- This is the turning outer ring of a slewing bearing. It swivels a wheel gearbox through 99 degrees each way.
- Datum: its lower end, z = 0, and the steering axis. Angles run from x, the rolling direction, anticlockwise seen from above, with the wheel straight ahead.
- Gearbox below: a 211.9 mm spigot whose seat lies at z = 3. Ten M8 x 30 screws on a 196 mm circle, the first at 0 degrees, reach 12 mm into it, and one 8 mm dowel sits on the same circle at -90 degrees.
- Balls: 12 mm, on a 164 mm circle at z = 16.5. The fixed inner ring is 162 mm across. Seal lips of 166.7 mm run at z = 6.5 to 9 and 28 to 30.5.
- Drive: a 20-tooth straight pinion, module 2, shifted by 0.5, at 174 mm centres, from z = 0 to 25. Ratio 7.65.
- A fixed plate lies at z = 32. In it, at 126 mm radius and -140 degrees, sits an inductive switch of 2 mm range that must tell left from right.
- The race must be greased from outside.
- Load: 328 N m peak steering, 9.81 kN thrust, 1,170 N m tipping.
- 400 a year.

A ratio of 7.65 on 20 teeth makes 153 teeth, 310 mm over the tips. At the peak they carry 328 N m / 153 mm = 2.1 kN, spread over a 24 mm face. Straight teeth put no thrust into the pinion's bearings.

The blank is a rolled ring of 42CrMo4, turned and hobbed. Only the race is induction-hardened and ground. Bearing and gear are one piece, so the teeth run true to the balls.

The bore is 166 mm, so the seal lips press by 0.35 mm. A 3 mm recess drops over the gearbox spigot, and the screw heads sink 10 mm to clear the plate.

A track 10 mm wide and 3 mm deep covers 180 degrees of the top. The switch sees steel at 1 mm or a gap of 4 mm, and so knows the side at any angle.

A grease nipple sits in a pocket behind the teeth. Its hole leans 10 degrees to reach the race. An annular relief 13 mm deep underneath takes out weight.

The part in build123d (millimetres):

```python
"""Ring gear."""

import math
from build123d import *

LEAD = 0.5  # lead-in chamfer
CLEAR = {3: 3.4, 5: 5.5, 6: 6.6, 8: 9, 12: 13, 16: 17}  # clearance holes
SINK = {6: (11, 7), 8: (14.5, 8.6)}  # counterbores for socket heads: diameter, depth
DOWEL_D = 8
WHEEL_D = 250
AXLE = WHEEL_D / 2
STEER_MODULE = 2
RING_TEETH = 153
STEER_BACKLASH = 0.1
HOUSING_TOP = 163
LID_Z = AXLE + HOUSING_TOP  # underside of the gearbox's lid; like RING_Z and RACE_Z it counts from the floor, but the part is drawn from its own lower end
LID_H = 23
LID_SPIGOT = 212
RING_RECESS, RING_H, RING_FACE, BAND_D = 3, 31, 24, 280
RING_Z = LID_Z + LID_H - RING_RECESS
RING_PCD, RING_SCREWS, RING_SINK = 196, 10, 10
RING_POCKET = (226, 282, 13)  # inside, outside and depth of the relief under the ring
BALL_D = 12
BALL_PCD = 164
RACE_GAP = 1
RACE_R = 6.3
RACE_Z = RING_Z + 16.5
NIPPLE_ANGLE, NIPPLE_Z, NIPPLE_SEAT, NIPPLE_LEAN = -44, 24.5, 132, 10  # it leans, so that its hole passes over the teeth and ends in the race
NIPPLE_POCKET = (15, 16, 20, 3.5)  # long, wide, floor, corners; a needle nozzle reaches it between teeth and plate
HOME_R = 126
HOME_ANGLE = -140
TRACK_WIDE, TRACK_DEEP, TRACK_SPAN = 10, 3, 180  # the home switch reads left from right at any angle, and finds straight ahead at this track's end
DOWN = (Align.CENTER, Align.CENTER, Align.MAX)


def polar(r, angle):
    return (r * math.cos(math.radians(angle)), r * math.sin(math.radians(angle)))


def circle_of(d, angles):
    return [polar(d / 2, a) for a in angles]


def spaced(count, first=0.0):
    return [first + 360 * k / count for k in range(count)]


def contour(corners):
    """Corners (x, y), (x, y, "C", chamfer), (x, y, "R", fillet) or (x, y, "arc", radius), as points (x, y, radius of the arc that leads there; + bends left)."""
    points = []
    for before, corner, after in zip([corners[-1], *corners], corners, [*corners[1:], corners[0]]):
        kind, size = corner[2:] or (None, 0)
        if kind in (None, "arc"):
            points.append((*corner[:2], size))
            continue
        at = Vector(*corner[:2])
        back, on = (Vector(*before[:2]) - at).normalized(), (Vector(*after[:2]) - at).normalized()
        leg = size if kind == "C" else size / math.tan(math.radians(back.get_angle(on)) / 2)
        start, end = at + back * leg, at + on * leg
        points += [(start.X, start.Y, 0), (end.X, end.Y, 0 if kind == "C" else math.copysign(size, on.cross(back).Z))]
    return points


def flat(corners, plane=Plane.XY):
    """The sketch inside these corners."""
    points = contour(corners)
    with BuildSketch(plane) as sketch:
        with BuildLine():
            for start, end in zip([points[-1], *points], points):
                if end[2]:
                    RadiusArc(start[:2], end[:2], -end[2])
                elif math.dist(start[:2], end[:2]) > 1e-6:
                    Line(start[:2], end[:2])
        make_face()
    return sketch.sketch


def radii(profile):
    return [(d / 2, *rest) for d, *rest in profile]


def section(profile):
    """Half the section of a round piece, from corners (diameter, z, ...)."""
    return flat(radii(profile), Plane.XZ)


def tube(bore, od, low, high, edge=0.0):
    """The corners of a plain ring."""
    return [(d, z, "C", edge) if edge and d else (d, z) for d, z in ((bore, low), (od, low), (od, high), (bore, high))]


def pitch_d(module, teeth, helix=0.0):
    return module * teeth / math.cos(math.radians(helix))


def gear_outline(module, teeth, backlash, helix=0.0, shift=0.0, addendum=1.0, dedendum=1.25):
    """Involute teeth; the first points along x."""
    pitch = pitch_d(module, teeth, helix) / 2
    pressure = math.atan(math.tan(math.radians(20)) / math.cos(math.radians(helix)))
    base, root, tip = pitch * math.cos(pressure), pitch + (shift - dedendum) * module, pitch + (shift + addendum) * module
    start = max(base, root)

    def flank(r, tooth, side):
        lean = math.acos(min(base / r, 1))
        half = (math.pi / 2 + 2 * shift * math.tan(pressure)) / teeth - backlash / (2 * pitch) + math.tan(pressure) - pressure - math.tan(lean) + lean
        return polar(r, 360 * tooth / teeth + side * math.degrees(half))

    steps = [start + (tip - start) * f for f in (0, 0.15, 0.4, 0.7, 1)]
    edges = []
    for k in range(teeth):
        edges += [Edge.make_spline([Vector(flank(r, k, side)) for r in steps]) for side in (-1, 1)]
        edges.append(Edge.make_three_point_arc(flank(tip, k, -1), polar(tip, 360 * k / teeth), flank(tip, k, 1)))
        edges.append(Edge.make_three_point_arc(flank(root, k, 1), polar(root, 360 * (k + 0.5) / teeth), flank(root, k + 1, -1)))
        if base > root:
            edges += [Edge.make_line(flank(root, k, side), flank(base, k, side)) for side in (-1, 1)]
    return Face(Wire(edges))


RING_HOLES = circle_of(RING_PCD, spaced(RING_SCREWS))
RING_DOWEL = polar(RING_PCD / 2, -90)


def race(side, z):
    """The corners of a gothic-arch race, which a ball touches at 45 degrees: side 1 in the outer ring, -1 on the inner one."""
    off = (RACE_R - BALL_D / 2 - 0.02) * math.sqrt(0.5)
    half, deep = math.sqrt(RACE_R**2 - (RACE_GAP + off) ** 2) - off, math.sqrt(RACE_R**2 - off**2) - off
    edge = BALL_PCD + side * 2 * RACE_GAP
    return [(edge, z + side * half), (BALL_PCD + side * 2 * deep, z, "arc", -RACE_R), (edge, z - side * half, "arc", -RACE_R)]


RING_D = STEER_MODULE * (RING_TEETH + 2)
RING_BORE = BALL_PCD + 2 * RACE_GAP
RING_BLANK = [
    (RING_BORE, RING_RECESS, "C", LEAD), (LID_SPIGOT, RING_RECESS), (LID_SPIGOT, 0, "C", LEAD), (RING_D, 0), (RING_D, RING_FACE), (BAND_D, RING_FACE),
    (BAND_D, RING_H, "C", LEAD), (RING_BORE, RING_H, "C", LEAD), *race(1, RACE_Z - RING_Z),
]
TRACK_ANGLES = [HOME_ANGLE + math.degrees(side * TRACK_WIDE / 2 / HOME_R) - span for side, span in ((1, TRACK_SPAN), (-1, 0))]
NIPPLE_PLACE = Rot(0, 0, NIPPLE_ANGLE) * Pos(NIPPLE_SEAT, 0, NIPPLE_Z) * Rot(0, 90 - NIPPLE_LEAN, 0)
NIPPLE_THREAD, GREASE_WAY = 8, 49  # depths

long, wide, floor, corner = NIPPLE_POCKET
with BuildPart() as ring:
    revolve(section([(BAND_D + 10 if d == RING_D else d, *rest) for d, *rest in RING_BLANK]), Axis.Z)
    revolve(section(tube(RING_POCKET[0], RING_POCKET[1], 0, RING_POCKET[2])), Axis.Z, mode=Mode.SUBTRACT)
    with BuildSketch():
        add(gear_outline(STEER_MODULE, RING_TEETH, STEER_BACKLASH))
        Circle(BAND_D / 2 + 4, mode=Mode.SUBTRACT)
    extrude(amount=RING_FACE, dir=(0, 0, 1))
    with Locations(*[(x, y, RING_H) for x, y in RING_HOLES]):
        CounterBoreHole(CLEAR[8] / 2, SINK[8][0] / 2, RING_SINK)
    with Locations(RING_DOWEL):
        Hole(DOWEL_D / 2)
    with BuildSketch(Plane.XY.offset(RING_H)):  # the home switch's track
        SlotArc(Edge.make_circle(HOME_R, start_angle=TRACK_ANGLES[0], end_angle=TRACK_ANGLES[1]), TRACK_WIDE)
    extrude(amount=-TRACK_DEEP, mode=Mode.SUBTRACT)
    with BuildSketch(Plane.XY.offset(floor).rotated((0, 0, NIPPLE_ANGLE))):  # the grease nipple's pocket, and its way to the race
        with Locations((NIPPLE_SEAT + long / 2, 0)):
            RectangleRounded(long, wide, corner)
    extrude(amount=RING_H, mode=Mode.SUBTRACT)
    with Locations(NIPPLE_PLACE * Pos(0, 0, 1)):
        Cylinder(3, NIPPLE_THREAD + 1, align=DOWN, mode=Mode.SUBTRACT)
        Cylinder(2.5, GREASE_WAY + 1, align=DOWN, mode=Mode.SUBTRACT)

result = ring.part
```
